Between the end of a servo motor's shaft and the small shaft of its position sensor there is a 3.2 mm gap, and this part has to turn one with the other without backlash in either direction. Both ends have a slot 4 mm wide and 4.6 mm deep, crossed at 90°: the motor's in a 22 mm stub with a central well 8 mm across and 4.6 mm deep, the sensor's in a 17 mm head. The shafts may lie slightly off each other's axis and move endwise by up to 0.6 mm either way, the torque stays under 0.05 Nm, and the part must sit centrally on the motor's shaft while the sensor is brought up; 30,000 a year.

Two crossed slots suit an Oldham disc, which slides along each slot to take up the offset. It is moulded in one piece in PPS-GF40, with small slides for the outsides of its leaves.

The disc is 18 mm across and 2 mm thick, which leaves 0.6 mm free at each face in the 3.2 mm gap. Each side has a bar 16 mm long and 4.6 mm high.

Backlash is removed by splitting each bar: a solid 2 mm flank on one side, a 0.8 mm leaf on the other. Together they measure 4.09 mm, so the 4 mm slot bends the leaf by 0.09 mm. At 14 GPa it presses with about 50 N, while 0.05 Nm needs only some 3 N at the bar's ends, so contact holds both ways. The leaf's strain is about 0.8%; how well it keeps its force over years is to be tested. A sharp corner where the leaf meets the disc would about double the strain there to some 1.6%, and PPS-GF40 breaks at little more. Both sides of each leaf's root therefore have a radius of 0.3 mm, which brings it down to about 1%. The leaf stands 0.33 mm back from the slot's wall and touches it only with a lip near its tip, so the sharp mouth of the motor's slot stays clear of the outer radius even when the 0.6 mm of endwise room is used up.

Half a boss of 3.6 mm radius drops into the motor shaft's well and keeps the disc central until the sensor is on.

CAD program (CadQuery, mm):

```python
"""Coupling."""

import cadquery as cq

DRAFT_OUT = 1
DRIVE_SLOT = (4, 4.6)
COUPLING_D = 18
COUPLING_T = 2
BAR_L = 16
BAR_T = 2
CENTRE_BOSS_R = 3.6
LEAF_T, LEAF_BEND = 0.8, 0.09  # each slot bends a leaf of the coupling so far
LEAF_R = 0.3  # at both sides of a leaf's root, where a sharp corner would double the strain


def coupling_bar():
    """A bar along x on z = 0, as tall as its slot is deep, and beside it the leaf that presses its whole flank on the slot's."""
    flank, high = DRIVE_SLOT[0] / 2 + LEAF_BEND / 2, DRIVE_SLOT[1]
    back = flank - 0.12 - LEAF_R  # keeps the root's outer radius clear of the slot's edge
    inside, foot = back - LEAF_T, LEAF_R + 0.2  # the foot is sunk in the disc
    bar = (
        cq.Workplane("YZ")
        .polyline([(-flank, 0), (BAR_T - flank, 0), (BAR_T - flank, high), (0.8 - flank, high), (-flank, high - 0.8)])
        .close()
        .extrude(BAR_L / 2, both=True)
    )
    leaf = (
        cq.Workplane("YZ")
        .moveTo(inside - foot, -0.5)
        .lineTo(back + foot, -0.5)
        .lineTo(back + foot, 0)
        .lineTo(back + LEAF_R, 0)
        .tangentArcPoint((-LEAF_R, LEAF_R))
        .lineTo(back, high - 1.4)
        .lineTo(flank, high - 1)
        .lineTo(flank, high - 0.7)
        .lineTo(flank - 0.52, high)
        .lineTo(inside, high)
        .lineTo(inside, LEAF_R)
        .tangentArcPoint((-LEAF_R, -LEAF_R))
        .lineTo(inside - foot, 0)
        .close()
        .extrude(BAR_L / 2, both=True)
    )
    return bar.union(leaf)


# half a boss in the well of the motor's shaft keeps the disc central until the encoder is on
boss = (
    cq.Workplane("XZ")
    .polyline([(0, 0), (CENTRE_BOSS_R, 0), (CENTRE_BOSS_R, -2), (CENTRE_BOSS_R - 1, -3), (0, -3)])
    .close()
    .revolve(360, (0, 0, 0), (0, 1, 0))
    .intersect(
        cq.Workplane("XY", origin=(0, BAR_T / 2, 0))
        .box(COUPLING_D, COUPLING_D, COUPLING_D, centered=(True, False, True))
    )
)

coupling = (
    cq.Workplane("XY")
    .circle(COUPLING_D / 2)
    .extrude(COUPLING_T, taper=DRAFT_OUT)
    .union(coupling_bar().rotate((0, 0, 0), (1, 0, 0), 180))
    .union(coupling_bar().rotate((0, 0, 0), (0, 0, 1), 90).translate((0, 0, COUPLING_T)))
    .union(boss)
)

result = coupling
```
